A battery tray is held to the drone's leg by a plate that bears on one side of the tube. I need the counterpart on the other side.

Take the tube's axis as datum. The tube is 30 mm outside, with a 1.5 mm wall and a 4.5 mm cross hole. The plate's half-round seat ends 0.5 mm short of the axis on its own side. An M4 x 45 cap screw with a 7 mm head comes from your side, crosses the tube and finds its thread in the plate, which begins 15 mm beyond the axis. It needs at least 8 mm of engagement.

The battery's sideways pushes bring up to 75 N, on top of the screw's own pull, and the thin tube must not be dented. Sixteen other joints on each aircraft must grip the same 30 mm tube from one side. Rain and vibration; 160 a year.

A half ring spreads the screw's pull round the tube, where a washer would dent its 1.5 mm wall. Since sixteen more joints per aircraft need a half ring on this tube, one extruded 6061 section can serve them all, and this piece is simply a slice of it, 20 mm long, drilled once.

The section has a 15 mm inner radius and a 3.5 mm wall. It ends 0.5 mm before the tube's axis, so 1 mm stays open between it and the plate, and the screw always pulls on the tube.

A flat land 11 mm wide, 18.5 mm from the axis, seats the 7 mm head squarely; on the bare curve it would bear on a line. From there the M4 x 45 reaches 26.5 mm past the axis, which gives 11.5 mm of thread. The hole is 4.5 mm, and the piece is tumbled and anodised.

CAD program (CadQuery, mm):

```python
"""Tray collar."""

import cadquery as cq

CLEAR = {3: 3.4, 4: 4.5, 5: 5.5, 6: 6.6, 8: 8.5}
LEG_D = 30
FLOOR_Z = 18.5
TEE_SPLIT = 0.5
COLLAR_L = 20


def half_shell(length, screw):
    """An extruded half shell with a land for the bolt's head."""
    land = cq.Workplane("XY", origin=(-FLOOR_Z, 0, 0)).box(
        6, length, 11, centered=(False, True, True)
    )
    leg = cq.Workplane("XZ").circle(LEG_D / 2).extrude(length, both=True)
    other_half = cq.Workplane("XY", origin=(-TEE_SPLIT, 0, 0)).box(
        LEG_D, 2 * length, 2 * LEG_D, centered=(False, True, True)
    )
    bolt = (
        cq.Workplane("YZ", origin=(-FLOOR_Z, 0, 0))
        .circle(CLEAR[screw] / 2)
        .extrude(FLOOR_Z)
    )
    return (
        cq.Workplane("XZ")
        .circle(FLOOR_Z)
        .extrude(length / 2, both=True)
        .union(land)
        .cut(leg)
        .cut(other_half)
        .cut(bolt)
    )


def make_tray_collar():
    return half_shell(COLLAR_L, 4)


result = make_tray_collar()
```
